We need the shaft that joins a bought gearhead to a drive wheel on an indoor delivery robot, 400 a year. Measure everything outward from the gearhead's flange face.

- The gearhead's shaft is 14 mm, ends at 28, and carries a 5 mm key from 6 to 26 whose top is 9 mm off the axis. Round the shaft a fixed pilot, 50 mm across, stands out to 3. The gearhead must carry no wheel load.
- Two 6202 bearings (15 × 35 × 11) sit at 32 to 43 and 46 to 57, with a loose spacer between them.
- A fixed ring of 30 mm bore surrounds you from 3 to 32.
- The wheel hub has a 15 H7 bore from 57 to 88, with a keyway for a 5 × 5 × 20 key to DIN 6885. A washer with a 6.6 hole closes its outer end.

Torque peaks at 12 N m in both directions, at 75 rpm. The tyre's middle, at 81, takes 190 N upward and 135 N along the floor.

The wheel's load must end in the bearings, so the gearhead's shaft only plugs into a socket, 14 mm wide and 25 deep. The body around it is 24 mm, which leaves 3 mm to the fixed ring.

The tyre overhangs the outer bearing's middle by 29.5 mm. The resultant of 233 N gives 6.9 N m, or 21 MPa in 15 mm; the peak torque adds 18 MPa in shear. C45 takes both easily.

It is turned from bar. A 20 mm collar at 32 stops the inner ring. The bearing seat is ground to 15.005 for a press fit, and the wheel's seat is 14.97 so that the hub slides on. The shaft ends at 87, 1 mm inside the hub, so an M6 screw in its end clamps hub, rings and spacer against the collar.

The socket's keyway is broached and runs out into a 6 mm cross hole, because the bore is blind. Its roof is 0.3 mm above the key and keeps it in its seat.

The model, in build123d:

```python
"""Axle."""

from build123d import *

PITCH = {3: 0.5, 4: 0.7, 5: 0.8, 6: 1, 8: 1.25}
BEARING_WIDTH = 11
BEARING_Z = 32
SPACER = 3
BEARING_END = BEARING_Z + 2 * BEARING_WIDTH + SPACER
BEARING_SEAT = 15.005
MOTOR_SHAFT = 14
MOTOR_KEY = 5
AXLE_FROM, AXLE_COLLAR, SOCKET_D, SOCKET_DEPTH, HUB_FIT = 4, 20, 24, 25, 14.97
KEY, KEY_LENGTH, KEY_Z, KEY_SEAT, KEY_ROOF = 5, 20, BEARING_END + 17, 3, 2.3  # DIN 6885 A 5x5x20; the keyway's depth in a shaft and in a bore
SOCKET_KEYWAY, RUN_OUT_Z, RUN_OUT_D = MOTOR_SHAFT / 2 + KEY_ROOF, AXLE_FROM + 21, 6  # DIN 6885; its roof holds the gearhead's key in, and it runs out in a cross hole
HUB_BORE_LENGTH = 31
AXLE_TO = BEARING_END + HUB_BORE_LENGTH - 1
LOW, HIGH = (Align.CENTER, Align.CENTER, Align.MIN), (Align.CENTER, Align.CENTER, Align.MAX)


def drill(places, diameter, depth):
    """Holes along z of each place, depth to either side of it."""
    with Locations(*places):
        Cylinder(diameter / 2, 2 * depth, mode=Mode.SUBTRACT)


def tap(places, size, depth):
    """Blind tapped holes down from each place, drilled three pitches deeper."""
    with Locations(*places):
        Cylinder(size / 2, depth, align=HIGH, mode=Mode.SUBTRACT)
        Cylinder(tap_drill(size) / 2, depth + 3 * PITCH[size], align=HIGH, mode=Mode.SUBTRACT)


def tap_drill(size):
    return 6.8 if size == 8 else size - PITCH[size]


def turned(outline):
    """A solid of revolution about z from (radius, z) corners."""
    with BuildPart() as part:
        with BuildSketch(Plane.XZ):
            with BuildLine():
                Polyline(*outline, close=True)
            make_face()
        revolve(axis=Axis.Z)
    return part.part


AXLE_OUTLINE = [(0, AXLE_FROM), (SOCKET_D / 2 - 0.5, AXLE_FROM), (SOCKET_D / 2, AXLE_FROM + 0.5), (SOCKET_D / 2, BEARING_Z - 2), (AXLE_COLLAR / 2, BEARING_Z - 1),
                (AXLE_COLLAR / 2, BEARING_Z), (BEARING_SEAT / 2, BEARING_Z), (BEARING_SEAT / 2, BEARING_END - 1), (HUB_FIT / 2, BEARING_END),
                (HUB_FIT / 2, AXLE_TO - 0.8), (HUB_FIT / 2 - 0.8, AXLE_TO), (0, AXLE_TO)]
AXLE_TAP = 16

with BuildPart() as axle:
    add(turned(AXLE_OUTLINE))
    with Locations((0, 0, AXLE_FROM)):
        Cylinder(MOTOR_SHAFT / 2, SOCKET_DEPTH, align=LOW, mode=Mode.SUBTRACT)
        Cone(MOTOR_SHAFT / 2 + 0.5, MOTOR_SHAFT / 2, 0.5, align=LOW, mode=Mode.SUBTRACT)
        Box(SOCKET_KEYWAY, MOTOR_KEY, RUN_OUT_Z - AXLE_FROM, align=(Align.MIN, Align.CENTER, Align.MIN), mode=Mode.SUBTRACT)
    drill([Pos(SOCKET_D / 2, 0, RUN_OUT_Z) * Rot(0, 90, 0)], RUN_OUT_D, SOCKET_D / 2)
    tap([Pos(0, 0, AXLE_TO)], 6, AXLE_TAP)
    with BuildSketch(Plane.YZ.offset(HUB_FIT / 2 - KEY_SEAT)):
        with Locations((0, KEY_Z)):
            SlotOverall(KEY_LENGTH, KEY, rotation=90)
    extrude(amount=KEY, mode=Mode.SUBTRACT)

result = axle.part
```
